We need 10,000 upper decks a year for a toy car. The deck ties four upright frames together and carries the cab. x runs from the car's middle to the tail, y from the centre line; all plates are 2 mm. The frames stand under it at y ±22 and ±29, with tabs at x ±43.2 to ±48.7. Cab walls stand on it at y ±22 and ±30.5, with tabs at x -18 to -10 and 12 to 20, and bring down 20 N from a hand on the roof. Brackets for the side pods cross it at x ±23, and are slotted from y 31.5 to 36. A camera case, 33 x 31 mm, slides in from the nose to x -41; a controller case, 51 x 39 mm, from the tail to x 35.5. Both pass through the deck's level. Leads rise at x 3, up to 9 mm off centre, and at x 6, up to 14 mm.

The two cases slide in lengthwise, so their openings must run out through the deck's ends, with 0.3 mm of play. What joins the left and right halves is a bridge between camera and leads, 21 mm long at the centre line.

The deck is laser-cut from 2 mm plywood, and frames and cab press into slots 0.1 mm under size. The inner cab walls stand in line with the inner frames, and the outer ones only 1.5 mm beside theirs, so the hand's 20 N hardly bends the deck.

The opening for the leads widens in steps, from 10 to 17 mm off centre. The brackets slide in from the side, in slots that start at y 36.

The thinnest places are the strips between the controller's opening and the slots of the inner frames and inner cab walls: 1.25 mm. They can break if a plate is forced in at an angle.

CAD program (CadQuery, mm):

```python
"""Top deck."""

import cadquery as cq

PLY = 2
HALF = PLY / 2
PRESS = 0.1  # slots are this much narrower than what is pushed into them
GAUGE = PLY  # the batch of sheet as measured: the slots that grip a sheet follow it, tabs and seats don't
SLIDE = 0.3  # on each side of what runs on a cut face
FRAME_Y, CAB_Y = (22, 29), (22, 30.5)
FRAME_TAB = (43.2, 48.7)
BRACKET_X, BRACKET_LAP = 23, 36
DECK_EDGE = [(-56, 28.5), (-52.5, 33), (-43, 33.5), (-37, 37.5), (-26.5, 40.7), (-BRACKET_X, 39.8), (-BRACKET_X, 42.5), (-1, 46), (10, 49.5),
             (BRACKET_X, 50), (BRACKET_X, 42), (30.5, 40.4), (42.6, 33), (54, 32.6), (57.5, 29.6)]
DECK_WELL = [(-3, 10), (3, 17)]  # the opening for the leads: where each step starts, and its half width
CAB_TABS = [(-18, -10), (12, 20)]
POD_LAP = 54
CAMERA_X = -41
CAMERA_SIZE = (33, 31, 8)
CONTROL_X = 35.5
CONTROL_SIZE = (51, 39, 10)


def about(half):
    return -half, half


def notches(length, width, points):
    """Cutters of one size, centred on the points."""
    return cq.Workplane("XY").pushPoints(points).rect(length, width).extrude(PLY, both=True)


def opening(start, end, half):
    """A cutter from start to end along x, half to each side of the middle."""
    return notches(end - start, 2 * half, [((start + end) / 2, 0)])


def mortises(tab, rows):
    """Closed slots that grip tabs of this span all round, in rows on both sides."""
    middle = (tab[0] + tab[1]) / 2
    points = [(middle, y) for row in rows for y in about(row)]
    return notches(tab[1] - tab[0] - PRESS, GAUGE - PRESS, points)


front, rear = DECK_EDGE[0][0], DECK_EDGE[-1][0]
deck = (
    cq.Workplane("XY")
    .polyline(DECK_EDGE + [(x, -y) for x, y in reversed(DECK_EDGE)])
    .close()
    .extrude(HALF, both=True)
)

deck = deck.cut(opening(front, CAMERA_X + CAMERA_SIZE[0] / 2 + SLIDE, CAMERA_SIZE[1] / 2 + SLIDE))
for start, half in (*DECK_WELL, (CONTROL_X - CONTROL_SIZE[0] / 2 - SLIDE, CONTROL_SIZE[1] / 2 + SLIDE)):
    deck = deck.cut(opening(start, rear, half))

bracket_slots = [(x, y) for x in about(BRACKET_X) for y in about((BRACKET_LAP + POD_LAP) / 2)]
deck = deck.cut(notches(GAUGE - PRESS, POD_LAP - BRACKET_LAP, bracket_slots))

for tab in (FRAME_TAB, (-FRAME_TAB[1], -FRAME_TAB[0])):
    deck = deck.cut(mortises(tab, FRAME_Y))
for tab in CAB_TABS:
    deck = deck.cut(mortises(tab, CAB_Y))

result = deck
```
